- Needed: 300 a year.
- Job: the rear cover of a clean bench's pressure chamber. It comes off to change the fine filter, usually by one technician.
- Cabinet back: 1200 x 854 mm; datum at its centre.
- M4 threads: rows of nine at 415 above and below, 147 apart; columns at 588 to each side, with five more each, 138.3 apart; up to 1 mm out of place.
- Two 4 mm pins at 340 to each side, 415 up, project 8.8 mm.
- A foam seal 16 mm wide follows the screw line, held to 3 mm by a spacer at each screw. Screw washers are 12 mm.
- Two ribs, 40 mm wide, will be welded inside, centred 140 above and below.
- Bought pocket pulls, two, 100 x 42 mm, for a 90 x 32 cut-out in 1.2 mm sheet; closed at the back and bedded in sealant.
- Load: 320 Pa from inside.

Air pressure tries to lift this cover off its seal: 320 Pa over 1.176 x 0.83 m is 312 N, about 11 N for each of the 28 screws. Strength is no problem. Keeping the foam closed between screws is, which is why there are so many.

The panel is a flat steel sheet of 1.21 mm, 1196 x 850 mm, laser cut and powder coated. The ribs give the stiffness, so its edges need no folds and lie flat on the foam.

It weighs almost 10 kg, and about 11 kg with its ribs, too much to hold in line while starting screws. Two 5 mm holes hang it on the pins first. All screw holes are 7 mm, which leaves 1.5 mm round the screws: 0.5 mm for the panel's drop on its pins and 1 mm for threads out of place, just what they need. The holes still lie under the washers.

The pulls go between the ribs, 60 mm above the middle and 340 mm to each side. Held there, above its centre of gravity, the panel stays upright on its way to the pins.

CAD program (FreeCAD, mm):

```python
"""Back panel, drawn about its middle: y is up, z points out of the cabinet; z = 0 is the inner face, 3 mm off the cabinet back."""

import FreeCAD as App
import Part
from FreeCAD import Vector

T = 1.21
LIP = 20
WIDTH = 1200
DECK_Z = 725
ROOF_Z = 1579
FOAM_W = 16
PANEL_HOLE, GRIP, GRIP_X = 7, (90, 32), 340  # the panel floats on its screws, has two grips and hangs on two pins
SCREW_IN = LIP - FOAM_W / 2
CLEAR = {3: 3.4, 4: 5, 6: 7}


def rim(size, across, up):
    """Screws round a panel: the two rows, the column at -x and the column at +x."""
    w, h = size
    rows = [Vector(w * (i / (across - 1) - 0.5), y, 0) for y in (-h / 2, h / 2) for i in range(across)]
    return [rows] + [[Vector(x, h * (j / (up - 1) - 0.5), 0) for j in range(1, up - 1)] for x in (-w / 2, w / 2)]


BACK_RIM = (WIDTH - 2 * SCREW_IN, ROOF_Z - DECK_Z - 2 * SCREW_IN)
BACK_HOLES = rim(BACK_RIM, 9, 7)
BACK_PINS, BACK_GRIPS = [[Vector(-GRIP_X, y, 0), Vector(GRIP_X, y, 0)] for y in (BACK_RIM[1] / 2, 60)]


def pierce(plate, places, d):
    return plate.cut([Part.makeCylinder(d / 2, 8, at + Vector(0, 0, -4)) for at in places])


def slab(size, radius, t):
    w, h = size
    plate = Part.makeBox(w, h, t, Vector(-w / 2, -h / 2, 0))
    corners = [e for e in plate.Edges if e.BoundBox.ZLength > t / 2]
    return plate.makeFillet(radius, corners)


def cut_out(plate, places, size, radius=0.4):
    opening = slab(size, radius, 8)
    return plate.cut([opening.translated(at + Vector(0, 0, -4)) for at in places])


size = BACK_RIM
holes = BACK_HOLES
pins = BACK_PINS
grips = BACK_GRIPS

cover = slab((size[0] + LIP, size[1] + LIP), 4, T)
cover = pierce(cover, sum(holes, []), PANEL_HOLE)
cover = pierce(cover, pins, CLEAR[4])
cover = cut_out(cover, grips, GRIP)

result = cover
Part.show(result)
```
